Design the cylinder body for a water-driven toy: 120,000 a year, two per robot, one as pump and one as ram. The child must see the water, and pull the body out by hand to refill it. Measure from its axis and its closed end. A lip-sealed piston for a 12.8 mm bore, 7.5 mm long, strokes up to 7.5 mm at 7 bar or 0.8 bar of suction. A two-part collar closes the mouth 20.2 mm up; its groove takes a 16.6 mm flange 1.2 mm thick, with windows for two 3.4 mm keys.

The mounting wall is 9.8 mm from the axis and 6.8 mm thick, and its lower edge is 2.0 mm above the closed end. It has a 3.6 mm socket at height 10.2, and windows 3.9 mm wide lying 4.0 to 6.1 mm above and below it. Two cheeks 15.6 mm apart have 3.7 mm slots at height 12.5, open away from the wall. A 3.2 by 2.2 mm soft tube leaves below the closed end, towards the wall and under it. A clip 2.8 mm thick holds the tube on: its inner cheek, 1.0 mm thick with a 3.2 mm hole, sits in a groove of the nozzle, and its outer one, with a 3.65 mm hole, squeezes the tube.

At 7 bar the piston pushes with 0.7 × 129 = 90 N, and that must not reach anything that unclips. Two 3.6 mm trunnions on the barrel's axis take it into the slotted cheeks: 45 N each, about 1.2 mm out from the wall, bends them to some 12 MPa. The peg locates the body, and two hooks only keep it in. They are 1.2 mm thick with about 7 mm free, so they bend by less than 2%, and their catches are ramped so that a pull frees them.

Clear polycarbonate shows the water and is strong enough: the wall is 1.2 mm at its thinnest beside the bore, giving 3.8 MPa of hoop stress. The body is injection moulded lying in the parting face. One slide cores the bore with half a degree of draft, and another the 1.1 mm waterway through the side nozzle, which turns the tube under the closed end.

The part in CadQuery (millimetres):

```python
"""Waist barrel."""

import math
import cadquery as cq

DRAFT = 1
BORE_DRAFT = 0.5
TIGHT, RIB, CORE_PLAY = 0.095, 0.4, 0.16  # a peg's crush ribs over its socket, their width, and the socket over the peg's core
LEAD = 0.3  # lead-in on pegs, sockets and bores
WALL = 1.3
CATCH = 0.5  # barb of a snap hook
RAM_Y = 1
MOUNT_Z, MOUNT_PEG, MOUNT_DEPTH, HOOK_SPAN, HOOK, HOOK_HALF = 10.2, 3.6, 6.8, 6, 1.2, 1.8  # how a waist barrel clicks in
CRADLE_Z = 12.5
CRADLE_PIN_D = 3.6
CRADLE_OUT = 10.2
PELVIS_FRONT = 10.8
WAIST_BORE, WAIST_OD, WAIST_LENGTH = 12.8, 15.4, 20.2
FLANGE = 1.2
FLANGE_STEP = 0.6
COLLAR_KEY = 3.4
TUBE_BORE = 2.2
BARB, BARB_D, SEAT_D, RING_D, GROOVE_D = 4.6, 3.3, 3, 3.6, 3.1  # a nozzle for the 3.2 x 2.2 tube: its tip enters the bore, its barb stretches it by half
WATERWAY_D = 1.1
PLANES = {"X": "YX", "Y": "XY", "Z": "XZ"}  # the planes whose local y runs along each axis


def slab(corners, half, draft=DRAFT):
    """A convex outline in YZ, extruded both ways along X and drafted away from the middle."""
    return cq.Workplane("YZ").polyline(corners).close().extrude(half, both=True, taper=draft)


def round_of(axis, origin, profile):
    """A revolve along an axis through origin; profile: (diameter, level from origin)."""
    corners = [(0, profile[0][1]), *((d / 2, s) for d, s in profile), (0, profile[-1][1])]
    return cq.Workplane(PLANES[axis], origin=origin).polyline(corners).close().revolve(360, (0, 0), (0, 1))


def taper(length, draft):
    return 2 * abs(length) * math.tan(math.radians(draft))


def peg(z, d, root, tip):
    """A round core along Y with four raised ribs, which crush in a socket of d, so that the boss round it is hardly stretched."""
    small = d - taper(tip - LEAD - root, BORE_DRAFT)
    crests = round_of("Y", (0, 0, z), [(d + TIGHT, root), (small + TIGHT, tip - LEAD), (small + TIGHT - 2 * LEAD, tip)])
    core = round_of("Y", (0, 0, z), [(d - CORE_PLAY + taper(LEAD, BORE_DRAFT), root - LEAD), (small - CORE_PLAY - taper(2 * LEAD, BORE_DRAFT), tip + LEAD)])
    middle = cq.Workplane("XY", origin=(0, (root + tip) / 2, z))
    length = tip - root + 2 * LEAD
    return core.union(middle.box(2 * d, length, RIB)).union(middle.box(RIB, length, 2 * d)).intersect(crests)


def stud(z, d, root, tip):
    """A round, drafted pin along X that something turns on."""
    way = math.copysign(LEAD, tip - root)
    small = d - taper(tip - way - root, BORE_DRAFT)
    return round_of("X", (0, 0, z), [(d, root), (small, tip - way), (small - 2 * LEAD, tip)])


def barrel_tube(outside, length, start=0):
    """With a flange at its mouth, and on that two keys for the windows of the collar."""
    tube = round_of("Z", (0, 0, 0), [(4, start - 0.2), (outside - 1, start), (outside, start + 0.5), (outside, length - FLANGE), (outside + 2 * FLANGE_STEP, length - FLANGE), (outside + 2 * FLANGE_STEP, length)])
    keys = cq.Workplane("XY", origin=(0, 0, length - FLANGE)).rect(COLLAR_KEY, outside + 2.8).extrude(FLANGE)
    return tube.union(keys)


def barrel_bore(d, length, floor=WALL):
    half = taper(length - floor, BORE_DRAFT) / 2
    return round_of("Z", (0, 0, 0), [(d - half, floor), (d + half, length - 0.5), (d + half + 0.7, length)])


def nozzle(root, neck):
    """The clip's middle is at neck: a groove for its inner cheek, a ring that the tube ends on, the tube's seat under its outer cheek, and the barb, which tapers to less than the tube's bore."""
    profile = [(4.2, -neck), (4.2, -1.5), (GROOVE_D, -1.5), (GROOVE_D, -0.3), (RING_D, -0.3), (RING_D, 0.1), (SEAT_D, 0.3), (SEAT_D, 2), (BARB_D, 2.2), (BARB_D, 3.4), (TUBE_BORE - 0.1, BARB)]
    return round_of("Y", root, [(d, neck + s) for d, s in profile])


def hook(side):
    """A snap hook: its arm, the shoulder at its root and the barb near its tip."""
    arm = ((7, -HOOK), (catch + 2, -HOOK), (catch + 2, -0.2), (catch + 1.6, 0), (7, 0))
    shoulder = ((7, -HOOK / 2), (MOUNT_FACE, -HOOK / 2), (MOUNT_FACE, 1), (7, 1))
    barb = ((catch - 0.18, -0.1), (catch + 1.8, -0.1), (catch + 0.6, CATCH), (catch + 0.3, CATCH))
    arm, shoulder, barb = (
        slab([(y, MOUNT_Z + side * (HOOK_SPAN + v)) for y, v in corners], HOOK_HALF, 0.5)
        for corners in (arm, shoulder, barb)
    )
    return arm.union(shoulder).union(barb)


NOZZLE_DROP = -2.3
WAIST_NECK = 9.6

MOUNT_FACE = PELVIS_FRONT - RAM_Y

catch = MOUNT_FACE + MOUNT_DEPTH + 0.05

barrel = barrel_tube(WAIST_OD, WAIST_LENGTH).union(
    round_of("Z", (0, 0, 0), [(WAIST_OD, 0.5), (WAIST_OD + 0.6, 0.8), (WAIST_OD + 0.6, 2), (WAIST_OD, 2.3)])
)
barrel = barrel.union(round_of("Y", (0, 0, MOUNT_Z), [(4.4, 7), (4.4, MOUNT_FACE)]))
barrel = barrel.union(peg(MOUNT_Z, MOUNT_PEG, MOUNT_FACE - 0.2, MOUNT_FACE + 4))

for side in (-1, 1):  # two trunnions take the thrust on the barrel's axis; the hooks only keep it in, and are ramped so that it pulls out for refilling
    barrel = barrel.union(stud(CRADLE_Z, CRADLE_PIN_D, side * 7, side * (CRADLE_OUT - 0.1)))
    barrel = barrel.union(hook(side))

barrel = barrel.union(slab([(-7, 0.6), (-WAIST_OD / 2 - 0.7, 0.6), (-WAIST_OD / 2 - 0.7, 11), (-7, 13)], 0.6))  # rib down the front

# The stub under the barrel's closed end with its nozzle at a right angle, and the waterway through both
barrel = barrel.union(round_of("Z", (0, 0, 0), [(5, -4.6), (5.8, -4.2), (5.8, 0.5)]))
barrel = barrel.union(nozzle((0, 0, NOZZLE_DROP), WAIST_NECK))
sump_end = NOZZLE_DROP - 0.9
barrel = barrel.cut(round_of("Z", (0, 0, 0), [(2.8 - taper(2 - sump_end, DRAFT), sump_end), (2.8, 2)]))
barrel = barrel.cut(round_of("Y", (0, 0, NOZZLE_DROP), [(WATERWAY_D, 0), (WATERWAY_D, 20)]))

barrel = barrel.cut(barrel_bore(WAIST_BORE, WAIST_LENGTH))

result = barrel
```
